- The part joins a chuck jaw to the rack that drives it, through the chuck's faceplate.
- Datum: x outward from the line where the jaw grips; z from the keepers' outer face, forward positive.
- Guide: a slot 40 mm wide with its floor at z -28. Keepers cover it from z -8 to 0 and leave a 25 mm gap.
- A window 18 mm wide in the slot's floor, 140.5 mm long with 7 mm corners, must limit the stroke to 104.5 mm.
- Jaw: 24 mm wide, M8 screws at x 47 and 78. It must clear the keepers by 1 mm.
- Rack: its seat at z -61, M6 screws at x 53 and 71, its middle at z -68.
- Drive force up to 2.1 kN.
- Greased, some metal dust.
- 400 a year.

The slide needs wear-resistant guide faces and a strong leg down to the rack. It is milled in one piece from 42CrMo4 bar and nitrided, and its sole is ground.

- A tee section 74 mm long fills the slot with 0.05 mm of play on each face. Its 24 mm neck passes the keepers and ends at z 1, which lifts the jaw clear of them.
- A boss reaches through the window to z -61. It is 36 mm long, so the 140.5 mm window leaves exactly 104.5 mm of stroke. Its 7 mm corners stay clear of the window's, and the ends meet on a flat 2 mm wide.
- The boss is 16 mm wide, 1 mm clear a side. At its root, 40 mm from the rack's middle, 2.1 kN gives 84 N m, or about 30 N/mm² in bending.
- The M8 threads enter from above and the M6 from below; they don't meet.

The part in CadQuery (millimetres):

```python
"""Deep rear slide."""

import cadquery as cq

PITCH = {6: 1, 8: 1.25}
KEEPER_T = 8
SLOT_FLOOR = -28
SLIDE_PLAY = 0.05
JAW_SEAT = 1
REAR_SLOT, REAR_NECK, REAR_SLIDE_X, REAR_BOSS_X, REAR_BOSS_W, REAR_BOSS_R = 40, 24, (17, 91), (44, 80), 16, 7
RACK_T = 14
RACK_Z = (-59, -75)
REAR_JAW_SCREW_D, REAR_JAW_SCREW_L, REAR_JAW_SCREW_Z = 8, 30, 18
REAR_JAW_SCREWS = [(47, 0), (78, 0)]
RACK_SCREW_D, RACK_SCREW_L, RACK_SCREW_Z = 6, 20, 7
RACK_SCREWS = [(53, 0), (71, 0)]


def tee_slide(span, slot, neck):
    length = span[1] - span[0]
    bottom = SLOT_FLOOR + SLIDE_PLAY
    base = cq.Workplane("XY", origin=(span[0], 0, bottom))
    wide = base.box(length, slot - 2 * SLIDE_PLAY, -KEEPER_T - SLIDE_PLAY - bottom, centered=(False, True, False))
    narrow = base.box(length, neck, JAW_SEAT - bottom, centered=(False, True, False))
    return wide.union(narrow)


pair = 1

boss_bottom = RACK_Z[pair] + RACK_T
boss = (
    cq.Workplane("XY", origin=(sum(REAR_BOSS_X) / 2, 0, boss_bottom))
    .rect(REAR_BOSS_X[1] - REAR_BOSS_X[0], REAR_BOSS_W)
    .extrude(SLOT_FLOOR + 1 - boss_bottom)
    .edges("|Z")
    .fillet(REAR_BOSS_R)
)

# Tapped holes, to three pitches past the screws' tips
jaw_holes = (
    cq.Workplane("XY", origin=(0, 0, REAR_JAW_SCREW_Z))
    .pushPoints(REAR_JAW_SCREWS)
    .circle(REAR_JAW_SCREW_D / 2)
    .extrude(-(REAR_JAW_SCREW_L + 3 * PITCH[REAR_JAW_SCREW_D]))
)
rack_holes = (
    cq.Workplane("XY", origin=(0, 0, RACK_Z[pair] + RACK_SCREW_Z))
    .pushPoints(RACK_SCREWS)
    .circle(RACK_SCREW_D / 2)
    .extrude(RACK_SCREW_L + 3 * PITCH[RACK_SCREW_D])
)

slide = (
    tee_slide(REAR_SLIDE_X, REAR_SLOT, REAR_NECK)
    .union(boss)
    .cut(jaw_holes)
    .cut(rack_holes)
)

result = slide
```
